At the back of a round robot vacuum, above its pull-out bin, one piece carries the charging contacts and two infrared receivers that look back at the dock. Origin on the floor under the centre, X forward, Z up, mm. It closes a gap 98.8 wide in a skirt of radius 165 and meets the underside of a deck at z 70.5, with 2.2 screws from above at (-142, ±14). The deck is 2 thick and ends at x -148 in this gap; a top plate of radius 157.8 lies above from z 75. The contacts are strips 10 wide that run radially, with their middles at y ±31 where they reach radius 165. Each is screwed from below at radius 154, z 68.5, then passes outward and turns up over the outside. The receivers, 4 high with 3 mm lenses, stand at y ±9, x -160, on z 70.5. The bin's top is at z 63.5; its two hooks, at y ±16 and radius 162.2, catch behind this piece up to z 66.5 and hold against a hand's pull of about 30 N. 100,000 a year.

Contacts and receivers must line up with the dock, so one ABS moulding holds all four and continues the white skirt.

A band from z 64.2 to 76.5 follows the skirt, 98 wide, which leaves 0.4 at each end. From it a shelf 2 thick runs forward at z 68.5 to 70.5 and meets the deck. Its two bosses point down and take the deck's screws.

The contact strips lie against the shelf's underside and leave through slots 10.6 wide in the band's lower edge. The slots are open downward, so they need no slide. The contact screws bite into bosses above the shelf.

Two bores of 3.2 let the receivers see out; one slide from behind forms both.

The band's lower edge has an inner radius of 162.6, just behind the bin's hooks. Each hook pulls with 15 N only about 3 below the shelf, so the band hardly bends.

The model, in FreeCAD:

```python
"""Contact cover."""

import math
import FreeCAD as App
import Part
from FreeCAD import Vector

DRAFT = 0.6
SMALL_BOSS = 4.6
SMALL_PILOT = 1.7
SIDES = (1, -1)  # left, right
BODY_R = 165
RIM_TOP = 76.5
DECK = 70.5
PLATE_Z = 75
RIM_R = 160.3
COVER_HALF, BAND_Z, COVER_SCREWS = 49, 64.2, [(-142, 14), (-142, -14)]
CONTACT_Y, CONTACT_WIDE, CONTACT_Z, CONTACT_SCREW_R = 31, 10, 68.5, 154
CONTACT_AT = math.degrees(math.asin(CONTACT_Y / BODY_R))
HOMING_Y, HOMING_X, HOMING_HIGH, HOMING_LENS = 9, -160, 4, 3  # two receivers look back at the dock's beams


def polar(r, angle):
    return r * math.cos(math.radians(angle)), r * math.sin(math.radians(angle))


def lean(start, end, draft=DRAFT):
    return abs(end - start) * math.tan(math.radians(draft))


def outline(points):
    return Part.Face(Part.makePolygon(points + points[:1]))


def bar(x0, x1, half, start, end, draft=DRAFT):
    """A bar along x whose sides narrow by the draft from one level to the other."""
    far = half - lean(start, end, draft)
    face = outline([Vector(x0, -half, start), Vector(x0, half, start), Vector(x0, far, end), Vector(x0, -far, end)])
    return face.extrude(Vector(x1 - x0, 0, 0))


def spun(points):
    """The profile (radius, height) revolved about an upright axis."""
    return outline([Vector(r, 0, z) for r, z in points]).revolve(Vector(0, 0, 0), Vector(0, 0, 1), 360)


def bosses(places, d, top, foot):
    """Round bosses that have the diameter d at their top and widen toward their foot."""
    way = Vector(0, 0, 1 if foot > top else -1)
    return [Part.makeCone(d / 2, d / 2 + lean(top, foot), abs(foot - top), Vector(x, y, top), way) for x, y in places]


def pilots(places, d, mouth, end):
    """Cored holes for thread-forming screws."""
    way = Vector(0, 0, 1 if end > mouth else -1)
    return [Part.makeCone(d / 2, d / 2 - lean(mouth, end), abs(end - mouth), Vector(x, y, mouth), way) for x, y in places]


def homing_bores():
    start, end = HOMING_X + 0.1, -BODY_R - 2
    r = HOMING_LENS / 2 + 0.1
    return [Part.makeCone(r, r + lean(start, end), start - end, Vector(start, s * HOMING_Y, DECK + HOMING_HIGH / 2), Vector(-1, 0, 0)) for s in SIDES]


band = spun([(162.6, BAND_Z), (BODY_R - 0.45, BAND_Z), (BODY_R - 0.57, RIM_TOP - 1), (BODY_R - 1.5, RIM_TOP), (RIM_R + 0.6, RIM_TOP), (RIM_R + 0.5, DECK), (RIM_R + 0.5, CONTACT_Z), (162.5, CONTACT_Z)])
band = band.common(bar(-180, -100, COVER_HALF, BAND_Z - 1, 80))
screws = [polar(CONTACT_SCREW_R, 180 + s * CONTACT_AT) for s in SIDES]

# The plate behind the band, with draft on its sides and its inner end
plate = outline([
    Vector(-180, -COVER_HALF, CONTACT_Z),
    Vector(-137, -COVER_HALF, CONTACT_Z),
    Vector(-137 - lean(CONTACT_Z, DECK), -COVER_HALF, DECK),
    Vector(-180, -COVER_HALF, DECK),
]).extrude(Vector(0, 2 * COVER_HALF, 0))
plate = plate.common(bar(-190, -130, COVER_HALF - 4, CONTACT_Z, DECK))
plate = plate.common(Part.makeCylinder(162, DECK - CONTACT_Z, Vector(0, 0, CONTACT_Z)))

cover = band.multiFuse(
    [plate]
    + bosses(screws, SMALL_BOSS, PLATE_Z - 0.2, DECK)
    + bosses(COVER_SCREWS, SMALL_BOSS, BAND_Z + 0.3, CONTACT_Z)
).removeSplitter()

cuts = pilots(screws, SMALL_PILOT, CONTACT_Z, PLATE_Z) + pilots(COVER_SCREWS, SMALL_PILOT, DECK, BAND_Z)
for side in SIDES:
    pocket = bar(161, 170, CONTACT_WIDE / 2 + 0.3, CONTACT_Z, BAND_Z - 1, -3)
    cuts.append(pocket.rotated(Vector(0, 0, 0), Vector(0, 0, 1), 180 + side * CONTACT_AT))
cuts += homing_bores()

result = cover.cut(cuts).removeSplitter()
Part.show(result)
```
